At the motor end of a robot's cross beam, one part must stop a runaway carriage and hold the front cover. Datum: x inward from the beam's end, y out from its rail face, z from mid-height, mm.

- Beam: 108 high; M5 threads 8 deep at x 5.5, z ±32.
- Two rails at z ±36 end at x 11. Their carriages, 28 high, run out to x 10.8 in a crash.
- A shaft bracket, 26 wide and 27 high, stands on the beam at z 0 from x 0.5 inward.
- Buffer: 15 × 15 with M4 stud, axis at y 36, z 0. The carriage's travel ends at x 30, and the buffer must give 6 before metal meets.
- Impact: 1.4 kN outward.
- Front cover: inner face at y 45.5, M4 screws at x 13, z ±39.5.
- End cover on x 0: M3 screws at y 37, z ±18.
- 300 a year.

The rail carriages leave only 10 mm of beam to stand on, yet the buffer needs more depth than that. So the block is an L, milled from 6061: a leg 10 mm thick beside the rails, and a head 19 mm deep that reaches over them with 1 mm to spare.

The buffer sits in a recess 5.5 mm deep in the head. Its tip stands 1.5 mm beyond the carriage's travel, and after 6 mm of squeeze 3.5 mm still separates the moving plate from the head, and 0.8 mm the rail carriages from the leg.

A 28 mm wide opening through the leg bridges the shaft bracket. Its 3 mm corner radius clears the bracket's square corners by 0.5 mm. A radius of 4.2 mm would leave only 0.01 mm, and the block might ride on them and not seat on the beam. What remains is two feet of 36 mm. At the beam's face 1,400 N × 36 mm on (72 − 11) × 10² / 6 mm³ gives 50 MPa.

The two M5 screws work on a lever of only 5.5 mm, so each sees about 4.6 kN; class 8.8 bears that. Their heads are sunk 12.5 mm, below the cover.

The model, in build123d:

```python
"""X motor end block."""

from types import SimpleNamespace as Sizes
from build123d import *

RIGHT = (1, 0, 0)
LEFT = (-1, 0, 0)
FRONT = (0, -1, 0)
CUT = Mode.SUBTRACT
SIDES = (-1, 1)
PITCH = {3: 0.5, 4: 0.7, 5: 0.8, 6: 1.0, 8: 1.25}
CLEARANCE = {3: 3.4, 4: 4.5, 5: 5.5, 6: 6.6, 8: 9.0}
COUNTERBORE = {3: (6, 3.4), 4: (8, 4.4), 5: (9, 5.4), 6: (11, 6.5)}
COVER_T = 1.5
RAIL_15 = Sizes(w=15, h=15, waist=11, pitch=60, screw=4, head=7.5, sink=5.3, top=28, gap=4.3, block_w=34, block_l=61.4, steel_l=39.4, holes=(26, 26), deep=5)
STEADY_W = 26
BUFFER_Z = 36
BEAM_L = 660
X_COVER_Y = -47
X_COVER_SCREWS = [(317, s * 39.5) for s in SIDES]
X_END_HEAD, X_BUFFER_SEAT, X_END_LEG, X_END_SCREWS = 311, 316.5, 320, [(324.5, s * 32) for s in SIDES]
END_COVER_SCREWS = [(y, s * z) for y, z in ((-37, 18), (102, 50)) for s in SIDES]


def upright(points, y):
    return [(p[0], y, p[-1]) for p in points]


def facing(point, way):
    return Location(Plane(point, z_dir=way))


PLANES = {"x": Plane.YZ, "y": Plane.XZ, "z": Plane.XY}


def prism(axis, corners, span, r=0.0, mode=Mode.ADD):
    """An outline extruded along an axis; a corner's third number is its own radius."""
    plane = PLANES[axis].offset(-span[1] if axis == "y" else span[0])
    with BuildSketch() as outline:
        Polygon(*[c[:2] for c in corners], align=None)
        for c in corners:
            if radius := (c[2] if len(c) > 2 else r):
                fillet(outline.vertices().sort_by_distance((*c[:2], 0))[0], radius)
    extrude(plane * outline.sketch, amount=span[1] - span[0], dir=plane.z_dir, mode=mode)


def slab(x, y, z, r=0.0, axis="z", mode=Mode.ADD):
    """A block between limits, its edges along one axis rounded."""
    (u, v), span = {"x": ((y, z), x), "y": ((x, z), y), "z": ((x, y), z)}[axis]
    prism(axis, [(u[0], v[0]), (u[1], v[0]), (u[1], v[1]), (u[0], v[1])], span, r, mode)


def about(size, middle=0.0):
    return (middle - size / 2, middle + size / 2)


def rods(points, way, d, length, mode=Mode.ADD):
    with Locations(*[facing(p, way) for p in points]):
        Cylinder(d / 2, length, align=(Align.CENTER, Align.CENTER, Align.MIN), mode=mode)


def holes(points, face, d, depth):
    """Holes that start in a face which looks along `face`."""
    rods(points, -Vector(face), d, depth, CUT)


def tapped(points, face, m, depth):
    """Blind threads; the drill goes three pitches deeper."""
    holes(points, face, m, depth)
    holes(points, face, m - PITCH[m], depth + 3 * PITCH[m])


def counterbored(points, face, m, through, depth=None):
    holes(points, face, CLEARANCE[m], through)
    holes(points, face, COUNTERBORE[m][0], depth or COUNTERBORE[m][1])


X_END_FACE, X_END_SINK = X_COVER_Y + COVER_T, 12.5


def x_end_block():
    """Drawn for the right end, and turned half round y for the motor's. The buffer stands back in a recess of its head.

    Origin in the middle of the beam's rail face: the brief's x is 330 - x here, and its y is -y.
    """
    end, neck = BEAM_L / 2, -RAIL_15.top - 1
    prism("z", [(X_END_HEAD, X_END_FACE), (end, X_END_FACE), (end, 0), (X_END_LEG, 0), (X_END_LEG, neck), (X_END_HEAD, neck)], about(100))
    slab((X_END_HEAD, X_BUFFER_SEAT), (X_END_FACE, neck), about(24), mode=CUT)
    counterbored(upright(X_END_SCREWS, X_END_FACE), FRONT, 5, -X_END_FACE, X_END_SINK)
    tapped(upright(X_COVER_SCREWS, X_END_FACE), FRONT, 4, 9)
    holes([(X_BUFFER_SEAT, -BUFFER_Z, 0)], LEFT, 4, end - X_BUFFER_SEAT)
    tapped([(end, y, z) for y, z in END_COVER_SCREWS[:2]], RIGHT, 3, 6)


with BuildPart() as block:
    x_end_block()
    slab((X_END_LEG, BEAM_L / 2), (-RAIL_15.top - 0.5, 10), about(STEADY_W + 2), 3, "x", CUT)  # clears the shaft bracket's square corners by 0.5; a larger radius leaves less

result = block.part
```
